We need a fixed ring on a chuck's body with two jobs: it gives a spring pawl something to lock into, and it keeps the nut from moving forwards.

Heights are from the nut's front face. The body is 19.4 mm across up to a shoulder at 10.5, then has a ground 18.5 mm seat up to 17.5, around a 10.5 mm bore. Three jaws stand out of the body below the shoulder. Their backs are at 11.25 mm radius at height 0 and close in by 0.27 mm per mm.

The pawl is 5 mm wide, at heights 1.5 to 6.5, and comes from outside to about 13 mm radius. It holds 2 N m in one direction and must click in the other, with steps under 10 degrees. Up to 1.5 the nut leaves a 28 mm bore. A liner turns around the ring, narrowing from 28 mm at 6.7 to 23.5 mm at 17.6.

If the jaws jam, the nut can push forwards with 2.2 kN. Volume is 100,000 a year.

Forty-eight small teeth on a hollow, stepped ring would be slow to cut 100,000 times. Metal injection moulding forms them in one shot in 42CrMo4, which is then hardened. Only the bore is ground.

The teeth step every 7.5 degrees and are 0.6 mm deep, 26.2 mm over the tips. One flank is steep to hold the pawl, the other shallow to let it click. They are 6.3 mm high. Inside, the ring is hollowed to clear the jaws by at least 0.2 mm, which leaves 1.1 mm behind the teeth at the rear edge.

The hub, 22.5 mm across, sits ahead of the jaws' openings, where the seat is unbroken. Its bore is 18.45 mm, for 0.05 mm of interference. On a plain tubular seat that would make about 78 MPa over 349 mm², or 3.3 kN at 0.12 friction. The jaw bores weaken the seat, so the margin over 2.2 kN must be tested.

CAD program (build123d, mm):

```python
"""Ratchet ring. With stock, as moulded: the bore is smaller, and drafted.

Its z runs forwards from its own rear face, which lies END_PLAY ahead of the nut's front face.
Names that end in _Z are stations along the chuck, from the body's rear face.
"""

from math import cos, radians, tan
from build123d import *

END_PLAY, GAP = 0.15, 0.2  # along the axis; beside mouldings and pressings
EDGE = 0.3  # chamfers
LEAD_IN, LEAD_IN_L = 0.15, 0.5  # of press fits, a side and along the axis
DRAFT = 0.5
JAW_ANGLE = 15
APEX_Z = 58
JAW_D = 5.95
SLOPE, SLANT = tan(radians(JAW_ANGLE)), 1 / cos(radians(JAW_ANGLE))
NUT_Z = 21.5
NUT_H = 6
NUT_FACE_Z = NUT_Z + NUT_H
RATCHET_D, RATCHET_ROOT, RATCHET_H = 26.2, 25, 6.3
RATCHET_HUB, RATCHET_FIT = 22.5, 0.05
RATCHET_TEETH, RATCHET_LAND, PAWL_AT = 48, 1, -31  # in degrees: the flat of tips and roots, the flank that the pawl meets
RATCHET_Z = NUT_FACE_Z + END_PLAY
WAIST_D = 19.4
SEAT_D, SEAT_Z = 18.5, 38  # ground for the ratchet ring
CAP_Z = 45


def bore_r(z):
    """Distance of a jaw's axis from the chuck's, at a station."""
    return (APEX_Z - z) * SLOPE


def back_r(z):
    """Distance of a jaw's back from the chuck's axis, at a station."""
    return bore_r(z) + JAW_D / 2 * SLANT


stock = 0

tooth = [(RATCHET_ROOT, -RATCHET_LAND), (RATCHET_ROOT, 0), (RATCHET_D, 0), (RATCHET_D, RATCHET_LAND)]  # diameter, degrees
flanks = [PAWL_AT + k * 360 / RATCHET_TEETH for k in range(RATCHET_TEETH)]
seat, end, pilot = SEAT_Z - RATCHET_Z, CAP_Z - RATCHET_Z, (WAIST_D + GAP) / 2
mouth, bore, lean = back_r(RATCHET_Z) + GAP, (SEAT_D - RATCHET_FIT) / 2, (end - seat) * tan(radians(DRAFT))
with BuildPart() as ring:
    with BuildSketch():
        Polygon(*[Vector(d / 2, 0).rotate(Axis.Z, flank + angle) for flank in flanks for d, angle in tooth], align=None)
    extrude(amount=RATCHET_H)
    with BuildSketch(Plane.XZ):  # hub
        Polygon((0, RATCHET_H), (RATCHET_ROOT / 2 - EDGE, RATCHET_H), (RATCHET_HUB / 2 + lean, seat), (RATCHET_HUB / 2, end), (0, end), align=None)
    revolve(axis=Axis.Z)
    with BuildSketch(Plane.XZ):  # room for the jaws, pilot, shoulder and bore
        Polygon((0, 0), (mouth, 0), (pilot + lean, RATCHET_H), (pilot, seat), (bore + LEAD_IN, seat),
                (bore - stock, seat + LEAD_IN_L * (1 + stock / LEAD_IN)), (bore - 1.5 * stock, end), (0, end), align=None)
    revolve(axis=Axis.Z, mode=Mode.SUBTRACT)

result = ring.part
```
